Two pole blocks, each 104 mm wide, and a drive stand in a row in a transfer switch, and one part, 20,000 a year, must tie them together in front, guide the two links between them and carry the controller. Behind it, dovetails 6 to 19 mm forward also hook the row together, with up to 0.5 mm of play. From the first block's left face, the rail's middle and the mounting face, the blocks offer screw points at x 26, 78, 130 and 182, 40.5 mm forward; the drive's steel tongue, 35 mm high and 40.5 to 42.5 mm forward, starts at x 210.3 with M3 threads at (214.3, ±6); the links slide 6.8 mm along x, 9 to 17.5 mm above and below the middle and 38.8 to 40.3 mm forward. Ears on the links reach in to 2.4 mm from the middle, but leave x 99.4 to 108.6 free. A circuit board is fixed 48 mm forward at (33, 15.5), (8, −6), (106, 15.5), (113, −6.5) and (198, 15.5), its case 65 mm forward at (18, −7.5), (89, −4) and (180.5, −8), wires cross the tongue, eight sensing fingers at mains voltage reach in from below to 16.5 mm under the middle, 42.3 mm forward, and a welded contact can load the row with 1,030 N.

This is a long plate with work on both faces. It is moulded in PC V0, which insulates the board from the steel links behind it and is flame-retardant.

The plate is 1.5 mm thick and 40.6 mm high. At the drive it becomes a channel over the steel tongue, whose skirts keep the wires off the steel's edges; two small bridges there take cable ties. The weakest section, through the two tie screws, has 54 mm². If the tray had to carry the whole 1,030 N, that would be a mean of 19 MPa, without the bending at the step to the channel. The screw holes give way sooner. Only 1.9 mm of wall stands between each hole and the channel's end, so the four shear planes have 11.4 mm² and hold about 460 N at PC's 40 MPa; and two M3 screws would press on their 9 mm² with 114 MPa, where PC yields at about 80. As drawn, the tray cannot hold the row alone. The dovetails help only once their play is taken up, and if the walls have sheared by then, they must take all 1,030 N. Before it is made, the channel must run on from x 217.8 to 221: the planes then have 30.6 mm² and hold 1,220 N. The plate of the position flag hangs over the channel from x 219, 52.4 mm forward, so the longer tray must go in tilted, its drive end first. The pressure in the holes then sets the limit, at most 720 N and still without that bending; the holes stretch until the dovetails touch and take the rest, 310 N or more. The dovetails lie some 27 mm behind the links, so the row's fixing must take the tilt, and a mounted row has yet to be tried with 1,030 N in a link.

On the rear, two long ribs guide the links' outer edges with 0.15 mm of play, and a short rib at the joint between the blocks guides the inner edge of the link to the first block. Its twin below the middle meets no link. The plate itself, 0.2 mm in front of the links, keeps them from lifting.

On the front, five bosses carry the board and three taller posts the case. The posts are cored from behind, so that their walls stay near 1.6 mm and do not sink.

The part in FreeCAD (millimetres):

```python
"""Tray."""

import math

import FreeCAD as App
import Part
from FreeCAD import Vector

PITCH = 26
BLOCK_W = 4 * PITCH
BLOCK_X = (BLOCK_W / 2, 3 * BLOCK_W / 2)  # switch I, switch II
DRIVE_X = 2 * BLOCK_W
WALL = 2
THIN = 1.5
DRAFT = 0.5
GAP = 0.1
EDGE_R, ROOT_R, CORNER_R = 0.5, 0.8, 1  # outer edges, inside corners, and corners in plan
BOSS_D = 6.4
PILOT_D = 2.4
PILOT_L = 8.5
CLEAR_D = 3.2
POST_D = 6.8
POST_CORE_D = 3.6
TRAY_SCREWS = [(-PITCH, 0), (PITCH, 0)]
LINK_Y = (9, 17.5)
LINK_Z = 38.8
TRAY_Z = 40.5
TRAY_Y = 20.3
LOGIC_Z = 48
LOGIC_X = (3, 204)
LOGIC_SCREWS = [(33, 15.5), (8, -6), (106, 15.5), (113, -6.5), (198, 15.5)]
CASE_SCREWS = [(18, -7.5), (89, -4), (180.5, -8)]
CASE_POST_Z = 65
TIE_SCREWS, TIE_END, SKIRT_END, TONGUE_Y = [(214.3, 6), (214.3, -6)], 217.8, 228.5, 17.5  # tray to the tongue of the front cheek
LINK_PLAY = 0.15
LINK_GUIDE_L = 6
FLOOR_RIB_T = 1.2
CHEEK_Z = 40.5
CHEEK_T = 2
CHEEK_TOP = CHEEK_Z + CHEEK_T
BRIDGE_X, BRIDGE_Y, BRIDGE_Z, BRIDGE_W, BRIDGE_SPAN = 210.6, 12, 47.6, 3.5, 2.8  # for ties on the tray


def block(x0, x1, y0, y1, z0, z1, r=0):
    """Upright block between two corners; r rounds its corners in plan."""
    box = Part.makeBox(x1 - x0, abs(y1 - y0), z1 - z0, Vector(x0, min(y0, y1), z0))
    if r:
        box = box.makeFillet(r, [e for e in box.Edges if e.BoundBox.ZLength > 1])
    return box


def tapered_block(x, y, length, width, root, tip):
    """Drafted block centred on x, y: full size at its root, narrower toward its tip."""
    a, b, h = length / 2, width / 2, tip - root
    t = h * math.tan(math.radians(DRAFT))
    wedge = Part.makeWedge(-a, 0, -b, -b + t, -a + t, a, h, b, b - t, a - t)
    # The wedge narrows along y: stand it up
    wedge.Placement = App.Placement(Vector(x, y, root), App.Rotation(Vector(1, 0, 0), 90))
    return wedge


def tapered_disc(d, place, root, tip):
    """Drafted round: diameter d at its root, narrower toward its tip."""
    h = abs(tip - root)
    r = d / 2
    return Part.makeCone(r, r - h * math.tan(math.radians(DRAFT)), h, Vector(*place, root), Vector(0, 0, 1 if tip > root else -1))


def bosses(d, places, root, tip):
    """Drafted posts with a fillet at the foot."""
    post = Part.makeCylinder((d + 3 * ROOT_R) / 2, 1, Vector(0, 0, root - 1))
    post = post.fuse(tapered_disc(d, (0, 0), root, tip)).removeSplitter()
    foot = [
        e for e in post.Edges
        if isinstance(e.Curve, Part.Circle) and abs(e.Curve.Radius - d / 2) < 1e-4 and abs(e.Curve.Center.z - root) < 1e-4
    ]
    post = post.makeFillet(ROOT_R, foot)
    return [post.translated(Vector(*place, 0)) for place in places]


top, skirt, (inner, outer) = TRAY_Z + THIN, TONGUE_Y + 2 * GAP, (LINK_Y[0] - LINK_PLAY, LINK_Y[1] + LINK_PLAY)
fixings = [(x0 + x, y) for x0 in BLOCK_X for x, y in TRAY_SCREWS]

plate = block(1, DRIVE_X + WALL, -TRAY_Y, TRAY_Y, TRAY_Z, top, CORNER_R)

# The tie plate is a channel over the cheek's tongue: its skirts keep the wires off the steel's edges
channel = block(DRIVE_X, TIE_END, -skirt - THIN, skirt + THIN, TRAY_Z, CHEEK_TOP + THIN)
channel = channel.makeFillet(CORNER_R, [e for e in channel.Edges if e.BoundBox.XLength > 1 and e.CenterOfMass.z > CHEEK_TOP])

solids = [channel]
cuts = [block(DRIVE_X + WALL, TIE_END, -skirt, skirt, TRAY_Z, CHEEK_TOP)]
for s in (1, -1):
    solids += [
        block(DRIVE_X + WALL, SKIRT_END, s * skirt, s * (skirt + THIN), TRAY_Z, CHEEK_TOP + EDGE_R, EDGE_R),
        block(LOGIC_X[0], DRIVE_X - 1, s * outer, s * (outer + THIN), LINK_Z, TRAY_Z),
        block(BLOCK_W - LINK_GUIDE_L / 2, BLOCK_W + LINK_GUIDE_L / 2, s * (inner - FLOOR_RIB_T), s * inner, LINK_Z + GAP, TRAY_Z),
        tapered_block(BRIDGE_X, s * BRIDGE_Y, 2 * (BRIDGE_X - DRIVE_X), BRIDGE_W, CHEEK_TOP + THIN, BRIDGE_Z),
    ]
    cuts.append(tapered_block(BRIDGE_X, s * BRIDGE_Y, BRIDGE_SPAN, BRIDGE_W + 0.4, TRAY_Z, BRIDGE_Z - THIN))

solids += bosses(BOSS_D, LOGIC_SCREWS, top, LOGIC_Z)
cuts += [tapered_disc(PILOT_D, place, LOGIC_Z, TRAY_Z + 0.6) for place in LOGIC_SCREWS]
solids += bosses(POST_D, CASE_SCREWS, top, CASE_POST_Z)
for place in CASE_SCREWS:
    cuts.append(tapered_disc(PILOT_D, place, CASE_POST_Z, CASE_POST_Z - PILOT_L))
    cuts.append(tapered_disc(POST_CORE_D, place, TRAY_Z, CASE_POST_Z - PILOT_L - THIN))
cuts += [Part.makeCylinder(CLEAR_D / 2, LOGIC_Z - TRAY_Z, Vector(*place, TRAY_Z)) for place in fixings + TIE_SCREWS]

tray = plate.multiFuse(solids).removeSplitter()
tray = tray.cut(cuts).removeSplitter()

result = tray
Part.show(result)
```
